A motor's power lead lies on top of the frame, pointing forward, and its wires turn down through a slot. We need the piece that holds and covers it, 50,000 a year. It goes on from above, once the lead is connected.

Datum: the slot's centre, on the frame's flat top.

- Lead: 7 mm thick, axis 6 mm up. A hexagonal ferrule, 8.6 mm across flats and 3.4 mm long, is crimped on it, its front end 9.6 mm forward. A 3 mm long rubber bush, 10.2 mm across when free, follows 0.1 mm behind. It is round above the axis; below, its sides run down to a foot 0.6 mm above the frame, which presses into the gasket.
- Four 1.5 mm wires, side by side at 1.8 mm pitch, bend down behind the jacket.
- Gasket: 13.4 mm wide, 13.6 long, 1 thick, centred 2.1 mm forward.
- Two M2.5 threads at ±8.5 mm, 0.2 mm back.
- Another outlet begins 9.7 mm back; a cable crosses 13 mm up.

The lead may be pulled with 60 N and twisted. IP55, up to 95 °C.

Because it drops over a lead already in place, everything opens downward: the lead's arch, the ferrule's pocket and the bush's seat. A core forms them all, so PBT-GF30 is moulded without slides.

The front wall takes the pull. Above the lead's axis alone the ferrule bears on about 11 mm², so 60 N gives 5.5 MPa. A collar thickens the wall there to about 2 mm. The hexagonal pocket, 0.2 mm wider than the ferrule, stops twist.

The bush's seat is 9.6 mm across, which squeezes the rubber by 0.3 mm a side. Behind it, a room 7.5 mm wide takes the 6.9 mm row of wires. The gasket's recess is 0.8 mm deep, so the 1 mm rubber is compressed before the foot seats.

The roof is 12.5 mm high, under the crossing cable, and slopes down to 9.5 mm at the rear. The screws sit on ears 8 mm high, outside the gasket.

The part in CadQuery (millimetres):

```python
"""Power outlet. From the front: the wall that takes the lead's pull, the ferrule's pocket, the bush's seat, and the room where the wires turn down.

The origin lies on the frame's top, 10.8 mm forward of the slot's centre; Y points to the rear and Z up.
POWER_OUTLET_AT and the second value of POWER_SCREW count from the motor's mounting face.
"""

import math
import cadquery as cq

MOULD_DRAFT = 0.5
SHUT_OFF_DRAFT = 3
CLEARANCE = {2: 2.4, 2.5: 2.9, 3: 3.4, 4: 4.5}
POWER_D = 7
POWER_OUTLET, POWER_OUTLET_AT = (22, 20, 12.5), 90
EAVES_H, RIDGE_W, SLOPE_FROM, TAIL_H = 10, 9, 12, 9.5
POWER_H, POWER_SCREW, EAR_H, EAR_R = 6, (8.5, 101), 8, 2.8
NECK, OUTLET_BEVEL = (10.4, 1.2), 0.8  # the collar round the lead, across and proud at its foot, and the roof's front edge
OUTLET_WALL, WIRE_ROOM, WIRE_ROOM_AT = 1.8, (7.5, 6.4, 10.2), 10.2
POWER_FERRULE = (8.6, 6.4, 3.4)
FERRULE_AT, FERRULE_PLAY = 1.2, 0.2
BUSH_SEAT = (9.6, 3.4)
BUSH_L = 3
BUSH_AT = FERRULE_AT + POWER_FERRULE[2] + 0.1
GASKET = (13.4, 13.6)
GASKET_SEAT = 0.8


def lean(height, draft):
    return height * math.tan(math.radians(draft))


def screw_holes(places, d, height):
    """Moulded holes that widen toward z = 0."""
    return (
        cq.Workplane("XY")
        .pushPoints(places)
        .circle(d / 2 + lean(height, MOULD_DRAFT))
        .extrude(height, taper=MOULD_DRAFT)
    )


def rounded_rect(width, length, radius):
    return cq.Sketch().rect(width, length).vertices().fillet(radius)


def pocket(size, y, height, radius=0.8, x=0):
    """A drafted pocket in an outlet's underside."""
    sections = []
    for z in (0, height):
        inset = lean(z, 2 * MOULD_DRAFT)
        section = rounded_rect(size[0] - 2 * inset, size[1] - 2 * inset, radius - inset)
        sections.append(section.moved(cq.Location((0, 0, z))))
    return cq.Workplane("XY", origin=(x, y, 0)).placeSketch(*sections).loft(ruled=True)


def arch(d):
    """Round about the power lead and flaring down to the frame; z = 0 is the frame's top."""
    foot = d / 2 + lean(POWER_H, 2 * MOULD_DRAFT)
    return (
        cq.Workplane("XZ")
        .moveTo(-foot, 0)
        .lineTo(foot, 0)
        .lineTo(d / 2, POWER_H)
        .threePointArc((0, POWER_H + d / 2), (-d / 2, POWER_H))
        .close()
    )


POWER_EARS = [(side * POWER_SCREW[0], POWER_SCREW[1] - POWER_OUTLET_AT) for side in (-1, 1)]
GASKET_Y = OUTLET_WALL + 0.1 + GASKET[1] / 2


def power_outlet_skin():
    width, length, height = POWER_OUTLET
    gable = (
        cq.Workplane("XZ")
        .polyline([(-width / 2, 0), (width / 2, 0), (width / 2, EAVES_H), (RIDGE_W / 2, height), (-RIDGE_W / 2, height), (-width / 2, EAVES_H)])
        .close()
        .extrude(-length)
        .faces("<Y")
        .edges()
        .filter(lambda e: e.Center().z > EAVES_H)
        .chamfer(OUTLET_BEVEL)
    )
    # the collar's face leans back, as the mould's halves shut on each other in its arch
    top = NECK[1] - lean(height, SHUT_OFF_DRAFT)
    collar_face = (
        cq.Workplane("YZ")
        .polyline([(-NECK[1], 0), (NECK[1], 0), (top, height), (-top, height)])
        .close()
        .extrude(width, both=True)
    )
    collar = arch(NECK[0]).extrude(length, both=True).intersect(collar_face)
    slope = (
        cq.Workplane("YZ")
        .polyline([(SLOPE_FROM, height), (length, TAIL_H), (length, height)])
        .close()
        .extrude(width, both=True)
    )
    skin = (
        cq.Workplane("XY", origin=(0, length / 2, 0))
        .placeSketch(rounded_rect(width, length, 1))
        .extrude(height, taper=2 * MOULD_DRAFT)
        .intersect(gable)
        .union(collar)
        .cut(slope)
    )
    for x, y in POWER_EARS:
        skin = skin.cut(
            cq.Workplane("XY", origin=(x + math.copysign(2 * EAR_R, x), y + 2 * EAR_R, EAR_H))
            .placeSketch(rounded_rect(6 * EAR_R, 6 * EAR_R, EAR_R))
            .extrude(height, taper=-2 * MOULD_DRAFT)
        )
    return skin


width, length, height = POWER_OUTLET
flat, corner = (POWER_FERRULE[0] + FERRULE_PLAY) / 2, (POWER_FERRULE[0] + FERRULE_PLAY) / math.sqrt(3)
foot = flat + lean(POWER_H, 2 * MOULD_DRAFT)
ferrule_pocket = (
    cq.Workplane("XZ")
    .polyline([(-foot, 0), (foot, 0), (flat, POWER_H + corner / 2), (0, POWER_H + corner), (-flat, POWER_H + corner / 2)])
    .close()
    .extrude(-length)
    .intersect(pocket((width, BUSH_AT + FERRULE_PLAY), FERRULE_AT + (BUSH_AT - FERRULE_PLAY) / 2, height))
)
bush_seat = (
    arch(BUSH_SEAT[0])
    .extrude(-length)
    .intersect(pocket((width, BUSH_SEAT[1]), BUSH_AT + BUSH_L / 2, height))
)
outlet = (
    power_outlet_skin()
    .cut(ferrule_pocket)
    .cut(bush_seat)
    .cut(pocket(WIRE_ROOM[:2], WIRE_ROOM_AT, WIRE_ROOM[2]))
    .cut(arch(POWER_D + 0.3).extrude(BUSH_AT, both=True))
    .cut(pocket((GASKET[0] + 0.2, GASKET[1] + 0.2), GASKET_Y, GASKET_SEAT))
)
# Coring outside the gasket
outlet = outlet.cut(pocket((POWER_OUTLET[0] - 2 * OUTLET_WALL, 2), length - OUTLET_WALL - 1, EAR_H - OUTLET_WALL))
for x, _ in POWER_EARS:
    outlet = outlet.cut(pocket((1.8, 5.4), OUTLET_WALL + 2.7, EAR_H, x=x))
outlet = outlet.cut(screw_holes(POWER_EARS, CLEARANCE[2.5] - 0.2, EAR_H))

result = outlet
```
